We need 3,000 air outlets a year for the motor end of a vacuum pump: warm air from a fan of up to 270 m³/h must leave, while a 12 mm test finger must not get in. Measured from the shaft axis at the end of the rear cover, the motor reaches 38 mm back with its 100 mm wide end, and 28 mm back with fins 158 mm across; the cover's round end, 241 mm across, has a round mouth of 227 mm, 9 mm deep, whose floor has curved slits from 104.6 to 108.8 mm radius, interrupted by 16 mm bridges at 45° and 135° and left solid for 44° to each side of the bottom. M5 screws for both parts enter the cover's lower face, 2 mm ahead of the datum, at ±39 mm and 147 mm below the axis, and between them that face has an air vent, ±33 mm wide and 123 to 143 mm down, which must stay open.

Air out and fingers out is a matter of slot width. Straight radial vanes would spread toward the rim: 38 of them, 2.5 mm thick, leave 2π × 103 / 38 − 2.5 = 14.5 mm there, and the test finger passes. I curve them as involutes of a circle of 58 mm radius, which keeps every gap near 7 mm along its whole length. A thin ring behind the vanes ties them together part way out. Nine of the slots are shallow over their inner part.

The centre is a 3.5 mm thick disc with 24 small holes. It clears the motor's end by 4.5 mm.

Three curved tabs, 36 mm long, enter the cover's slits and centre the shroud. Below, two 15 mm long bosses take the M5 screws. A bar and two cheeks join the bosses to the rim and pass round the vent.

It is moulded in flame-retardant PC-ABS, as it closes a motor housing. Slots, tabs and bosses all run along the shaft with draft, so the mould needs no slides.

CAD program (CadQuery, mm):

```python
"""Shroud."""

import math
import cadquery as cq

AXIS_Z = 170
WALL = 3.5
BARREL = ((148.5, 0), (138.3, 180), (120.5, 312))
REAR_SKIRT = 310
SPOKE_W = 16
SPOKE_ANGLES = (45, 135)
COWL_SCREW_X, COWL_SCREW_Z, DUCT_L = 39, 23, 15
SLEEVE_R, GRILLE_R, SLEEVE_L, GRILLE_H, VANES, VANE_BASE, VANE_T, VANE_PHASE, BLIND = 108.5, 105, 33, 46, 38, 58, 2.5, 129.5, range(13, 22)
DISC_ARMS, DISC_HOLES = 8, ((26.5, 40), (37.5, 33), (48.5, 26))  # radius and angle


def polar(r, angle):
    return r * math.cos(math.radians(angle)), r * math.sin(math.radians(angle))


def level(z):
    return cq.Workplane("XY", origin=(0, 0, z))


def turned(*points):
    """An outline of (radius, z), revolved."""
    return cq.Workplane("XZ").polyline(points).close().revolve(360, (0, 0, 0), (0, 1, 0))


def vane_slot(z0, z1, draft):
    """The gap between two vanes, which are involutes."""
    half = math.pi * VANE_BASE / VANES - VANE_T / 2

    def point(roll, aside):
        a = math.radians(roll)
        along = VANE_BASE * a + aside
        return (
            VANE_BASE * math.cos(a) + along * math.sin(a),
            along * math.cos(a) - VANE_BASE * math.sin(a),
        )

    x, y = point(22, 0)
    dx, dy = polar(half, -22)
    nose = (x - dx, y - dy)
    return (
        level(z0)
        .moveTo(*point(22, half))
        .threePointArc(point(62, half), point(93, half))
        .lineTo(*point(96, -half))
        .threePointArc(point(67, -half), point(22, -half))
        .threePointArc(nose, point(22, half))
        .close()
        .extrude(z1 - z0, taper=draft)
    )


def chin(inset):
    """The tray-shaped underside of the shroud."""
    cone = turned((0, 0), (BARREL[2][0] - 0.5 - inset, 0), (112 - 0.8 * inset, SLEEVE_L - inset), (0, SLEEVE_L - inset))
    wedge = (
        level(0)
        .polyline([(0, -1.5 * inset), (-140, -151 - 1.5 * inset), (140, -151 - 1.5 * inset)])
        .close()
        .extrude(SLEEVE_L, taper=1.5)
    )
    return cone.intersect(wedge)


top, low, back = GRILLE_H, COWL_SCREW_Z - AXIS_Z, REAR_SKIRT - BARREL[2][1]
bosses = [(-COWL_SCREW_X, low), (COWL_SCREW_X, low)]

slot = (
    vane_slot(top + 0.5, 25, 0.6)
    .cut(turned((102.2, 24), (125, 24), (125, SLEEVE_L), (102.6, SLEEVE_L)))  # sleeve
    .cut(turned((83.6, 24), (87.3, 24), (86.8, 39.5), (84, 39.5)))  # tie ring
)
blind = slot.cut(level(24).circle(88).extrude(top - 4.5 - 24, taper=1.5))

cheek = (
    level(back)
    .polyline([(39.5, low + 2), (43.5, low + 2), (58, -96), (54, -96)])
    .close()
    .extrude(SLEEVE_L - 1 - back, taper=0.8)
)
y, z = low + 5, back + DUCT_L - 0.5
cheek = cheek.intersect(
    cq.Workplane("YZ")
    .polyline([(y - 26, z - 18), (y + 52, z - 18), (y + 52, z + 36)])
    .close()
    .extrude(80)
)
duct = (
    level(back)
    .pushPoints(bosses)
    .circle(12.5 / 2)
    .extrude(DUCT_L, taper=1)
    .union(level(back).center(0, low - 2).rect(2 * COWL_SCREW_X, 3).extrude(DUCT_L - 0.5, taper=1))
    .union(cheek)
    .union(cheek.mirror("YZ"))
    .cut(level(back).circle(BARREL[2][0] + 1).extrude(-back, taper=5))
)

outer = (
    cq.Workplane("XZ")
    .moveTo(0, 0)
    .lineTo(SLEEVE_R, 0)
    .lineTo(GRILLE_R, 36)
    .threePointArc((102.8, 41), (98, 43.5))
    .threePointArc((84, 45.4), (68, top))
    .lineTo(0, top)
    .close()
    .revolve(360, (0, 0, 0), (0, 1, 0))
    .union(chin(0))
    .union(duct)
)
slots = [
    (blind if k in BLIND else slot).rotate((0, 0, 0), (0, 0, 1), VANE_PHASE + 360 * k / VANES).val()
    for k in range(VANES)
]
outer = outer.cut(cq.Workplane(obj=cq.Compound.makeCompound(slots)))

hole = turned((0, top), (3.3, top), (2.6, top - 0.8), (2.5, top - 4), (0, top - 4))
holes = [
    hole.translate((*polar(r, angle + 360 * k / DISC_ARMS), 0)).val()
    for r, angle in DISC_HOLES
    for k in range(DISC_ARMS)
]
outer = outer.cut(cq.Workplane(obj=cq.Compound.makeCompound(holes)))

for r in (5, 8.3):  # rings round the gate
    outer = outer.cut(turned((r - 1.2, top), (r + 1.2, top), (r + 0.6, top - 0.6), (r - 0.6, top - 0.6)))
outer = outer.cut(level(back + DUCT_L).pushPoints(bosses).circle(3).extrude(-DUCT_L, taper=0.6))

room = turned(
    (0, 0), (SLEEVE_R - WALL, 0), (103, 26), (85, 26), (84.7, top - 8), (58.3, top - 8), (58, top - WALL), (0, top - WALL)
).union(chin(WALL).cut(turned((0, 26), (105.5, 26), (105.8, top), (0, top))))

# three tabs that reach through the rear cowling's end
tail = turned((SLEEVE_R - WALL, 0), (SLEEVE_R, 0), (SLEEVE_R - 0.5, -36), (SLEEVE_R - WALL + 0.5, -36))
x, y = polar(200, 44 - 90)
tail = tail.cut(level(-36).polyline([(0, 4), (-x, y + 4), (x, y + 4)]).close().extrude(36, taper=1.5))
for angle in SPOKE_ANGLES:
    spoke = level(-36).center(107.5, 0).rect(25, SPOKE_W + 3).extrude(28, taper=1.5)
    tail = tail.cut(spoke.rotate((0, 0, 0), (0, 0, 1), angle))

result = outer.cut(room).union(tail)
```
